The hollow port wing of a survey drone is closed underneath, between its root and a boom, by a glued cover.

Datum: leading edge at the foam's root end; distances run outboard and aft.
- The opening runs 0 to 274 mm outboard, up to the flank of the boom, and 24 to 278 mm aft.
- The flat seat lies above the wing's lower surface by about 5 mm at the opening's front edge and 9 mm at its rear.
- The outside must continue the wing's section: 330 mm chord, 46 mm thick.
- Two spar tubes cross 50 and 207 mm aft, their undersides 1 mm above the seat.
- From 214 to 272 mm aft and 6 to 267 mm outboard the wing is hollow above the seat, but for two ribs, 87 to 93 and 181 to 194 mm outboard, to which the cover is glued.
- A plastic service frame, 64 mm across the span by 100 mm along the chord, is bonded in at 205 mm outboard, 116 mm aft.
- Air load up to 34 N, spread.
- Outdoors, low mass, 400 a year.

Thirty-four newtons over this area is about 500 Pa, so foam is ample, and moulded bead foam bonds well to a foam wing. The outer face follows the wing's section. The inner face is flat, which makes the glue seat simple and passes 1 mm below the tubes.

The piece is 273.5 mm along the span and 253.6 mm along the chord. That leaves 0.2 mm at the front and rear edges for glue and 0.3 mm at the boom. Between a flat top and a curved underside the thickness grows toward the rear. Behind the rear tube I therefore dish the inside down to a 5 mm skin, in three bays with ribs between them. The service opening is 64.2 × 100.2 mm, cut right through, so the frame bonds in with 0.1 mm all round.

CAD program (CadQuery, mm):

```python
"""Inner wing cover left.

x to starboard, y forward, z up; the leading edge at the foam's root end lies at (-211, 100, 340).
The cover is drawn to starboard, then mirrored to port.
"""

import math
import cadquery as cq

GLUE = 0.1  # bond line
WALL = 5
WING_Z, INCIDENCE, CAMBER = 340, 2.9, 0.36  # leading edge; degrees; camber over thickness
WING_ROOT = 211
WING = (100, -230, 46)  # front, back, thickness
COVER_Y = (-178, 76)
COVER_Z = 333
REAR_BAY = (-172, -114)
INNER_SPANS = [(217, 298), (304, 392), (405, 478)]  # x between the ribs
WIRING_HATCH = (64, 100)
WIRING_AT = (416, -16, 328)
ROTOR = 500
BOOM = (30, 1.5)


def slab(x, y, z):
    """The room between pairs of planes."""
    size = (x[1] - x[0], y[1] - y[0], z[1] - z[0])
    return cq.Workplane("XY", origin=(x[0], y[0], z[0])).box(*size, centered=False)


def foil(chord, thick, camber=0, tail=3, steps=8):
    """Points (aft, up) of a NACA four-digit section, from the upper trailing edge round the nose to the lower."""
    points = []
    for k in range(steps, -steps - 1, -1):
        t = k / steps
        u = t * t
        half = 5 * thick * (0.2969 * abs(t) - 0.126 * u - 0.3516 * u**2 + 0.2843 * u**3 - 0.1036 * u**4)
        half += tail / 2 * u
        mean = camber * (1 - ((u - 0.4) / (0.4 if u < 0.4 else 0.6)) ** 2)
        points.append((u * chord, mean + math.copysign(half, t)))
    return points


def chord_z(y):
    return WING_Z - (WING[0] - y) * math.tan(math.radians(INCIDENCE))


def wing_panel(start, end):
    """The wing between two stations."""
    front, back, thick = WING
    points = [(front - u, chord_z(front - u) + h) for u, h in foil(front - back, thick, CAMBER * thick)]
    return (
        cq.Workplane("YZ", origin=(start, 0, 0))
        .spline(points, parameters=list(range(len(points))))
        .close()
        .extrude(end - start)
    )


def cover_seat(start, end, gap=0):
    """The room of the underside covers between two stations."""
    back, front = COVER_Y
    return slab((start, end), (back + gap, front - gap), (300, COVER_Z))


def wiring_opening(grow):
    width, length = WIRING_HATCH
    return (
        cq.Workplane("XY", origin=WIRING_AT)
        .rect(width + 2 * grow, length + 2 * grow)
        .extrude(10, both=True)
        .edges("|Z")
        .fillet(4 + grow)
    )


def make_inner_cover_right():
    start, end = WING_ROOT + 0.2, ROTOR - BOOM[0] / 2 - 0.3
    cover = wing_panel(WING_ROOT, ROTOR).intersect(cover_seat(start, end, 0.2))
    for x in INNER_SPANS:
        dish = wing_panel(*x).translate((0, 0, WALL)).intersect(slab(x, REAR_BAY, (300, 400)))
        cover = cover.cut(dish)
    return cover.cut(wiring_opening(GLUE))


result = make_inner_cover_right().mirror("YZ")
```
